Each end of a welding positioner's tilting head needs a wall that carries a trunnion, so 600 are wanted a year. The head is a folded channel of 3.42 mm steel, 123.2 mm wide inside. From the tilt axis, the underside of its deck is 30.6 mm up and its skirts end 25 mm down; the inner bends have a 3.4 mm radius. The trunnion has a 20 mm pilot, a 58 mm flange, four 6.6 mm holes at 45 degrees on a 46 mm circle, and a 6 mm dowel 23 mm to one side, level with the axis. At worst it brings 90 N m of torque and about 50 N m of bending.

The wall closes the channel's end and must give the trunnion's screws some thread. The channel's own 3.42 mm would hold little more than three turns of M6. I take 6.35 mm S235 plate, about one screw diameter, which welds well to the channel.

The outline is 123.2 x 55.6 mm and fills the section from deck to skirt, so it can be welded along three sides. Its upper corners have a 3.9 mm radius to clear the bends.

The 20 mm hole takes the pilot and is reamed in line with the opposite wall's after welding, because weld pull would spoil a finished bore. The four M6 threads clamp the flange. There is a 6 mm dowel hole on both sides of the axis, so the plate fits either way round. Laser cutting gives the outline.

The part in CadQuery (millimetres):

```python
"""Cheek. x points down, z out of the head; y points to the rear at the right end and to the front at the left."""

import cadquery as cq

LEAD_IN = 0.5
PLATE = 3.42  # 10 gauge: the head's channel
HEAD_HALF = 65
DECK = 34
SKIRT = -25
UNDER_DECK = DECK - PLATE
HEAD_INNER = HEAD_HALF - PLATE
CHEEK_T = 6.35
TRUNNION_PILOT = 20
TRUNNION_DOWEL = (0, 23)

cheek = (
    cq.Workplane("XY")
    .box(UNDER_DECK - SKIRT, 2 * HEAD_INNER, CHEEK_T, centered=(False, True, False))
    .translate((-UNDER_DECK, 0, 0))
    .edges("|Z and <X")
    .fillet(PLATE + 0.5)
)

cheek = (
    cheek.faces(">Z")
    .workplane(origin=(0, 0, CHEEK_T))
    .pushPoints([(0, 0)])
    .cskHole(TRUNNION_PILOT, TRUNNION_PILOT + 2 * LEAD_IN, 90)
    .pushPoints([TRUNNION_DOWEL, (0, -TRUNNION_DOWEL[1])])
    .hole(6)
    .polarArray(23, 45, 360, 4)
    .hole(6)
)

result = cheek
```
